Cooks like to keep a pot of sauce warm on top of the firebox. The firebox lid is curved, so it needs a level stand.

From the firebox's axis:
- The lid's outer face has a radius of 305 mm. The stand is welded to it, centred over the axis.
- Seal strips leave 406 mm free along the lid, and the rear strip begins 100 mm behind the axis.
- The stand is also the lid's stop. When the lid is thrown open, two 6 mm wide lugs, 30 mm either side of the middle, meet a flat rear wall 75 mm behind the axis, over a band 332 to 342 mm above it (measured with the lid shut). The lid weighs about 16 kg.
- It holds a 120 mm pot of 5 kg.
- Rain and fire heat; trapped air must be able to escape.
- 200 a year.

The rear wall has to be flat up to 342 mm above the axis. With 3 mm sheet and a 4 mm inside bend, the fold takes the top 7 mm, so I set the top at 350 mm and the lugs strike just below the fold, where the wall is stiffest.

The shape is a shallow box turned upside down, 360 x 150 mm, laser cut and folded from one piece of mild steel. The front wall mirrors the rear one. That leaves 346 x 136 mm of flat top for the pot, and 23 mm at each end for the welding torch before the seal strips begin.

The walls reach down to the lid, and the end walls are cut to its 305 mm radius so the weld gap stays even. Reliefs at the folded corners remain open and let the hollow breathe when it heats. They also let rain in, and a weld all round the foot would keep the water on the unpainted steel inside. So the front and rear walls each have two notches in their lower edge, 10 mm wide and 5 mm high, centred 20 mm from either end and left free of weld. The lid falls almost 9 mm from its crown to these walls, so the water runs to them and out. The steel inside still gets wet, but no pool stands on it. Heat-resistant black paint covers the outside.

The part in CadQuery (millimetres):

```python
"""Warming plate. z = 0 is its top face; the firebox's axis runs along x, 350 mm below."""

from math import sqrt
import cadquery as cq

SHEET = 3
BEND_R = 4
R = 305
WARMER_L, WARMER_W, WARMER_TOP = 360, 150, 350  # folded; its corner reliefs vent the hollow
DRAIN_X, DRAIN_W, DRAIN_H = 160, 10, 5  # notches at the foot of the front and rear walls, left free of weld, let rain out


def folded(plane, width, height, thick=SHEET, r=BEND_R):
    """Section of folded sheet, open downwards, with its outer face at z = 0."""
    bend = r + thick
    outer = width / 2
    inner = outer - thick
    return (
        cq.Workplane(plane)
        .moveTo(outer, -height)
        .lineTo(outer, -bend)
        .tangentArcPoint((outer - bend, 0), relative=False)
        .lineTo(bend - outer, 0)
        .tangentArcPoint((-outer, -bend), relative=False)
        .lineTo(-outer, -height)
        .lineTo(-inner, -height)
        .lineTo(-inner, -bend)
        .tangentArcPoint((bend - outer, -thick), relative=False)
        .lineTo(outer - bend, -thick)
        .tangentArcPoint((inner, -bend), relative=False)
        .lineTo(inner, -height)
        .close()
    )


def pan(length, width, height, thick, r):
    """Sheet with four flanges folded down from z = 0; the corners close below their reliefs."""
    bend = r + thick
    along_x = folded("YZ", width, height, thick, r).extrude(length / 2 - bend, both=True)
    along_y = folded("XZ", length, height, thick, r).extrude(width / 2 - bend, both=True)
    base = cq.Workplane("XY", origin=(0, 0, -height))
    sides = (
        base.pushPoints([(0, -(width - thick) / 2), (0, (width - thick) / 2)])
        .rect(length, thick)
        .extrude(height - bend - thick)
    )
    ends = (
        base.pushPoints([(-(length - thick) / 2, 0), ((length - thick) / 2, 0)])
        .rect(thick, width - 2 * thick - 1)
        .extrude(height - bend - thick)
    )
    return along_x.union(along_y).union(sides).union(ends)


WARMER_H = WARMER_TOP - sqrt(R**2 - (WARMER_W / 2 - SHEET) ** 2)

drum = cq.Workplane("YZ", origin=(0, 0, -WARMER_TOP)).circle(R).extrude(WARMER_L, both=True)
drains = (
    cq.Workplane("XY", origin=(0, 0, -WARMER_H))
    .pushPoints([(-DRAIN_X, 0), (DRAIN_X, 0)])
    .rect(DRAIN_W, 2 * WARMER_W)
    .extrude(DRAIN_H, both=True)
)
warmer = pan(WARMER_L, WARMER_W, WARMER_H, SHEET, BEND_R).cut(drum).cut(drains)

result = warmer
```
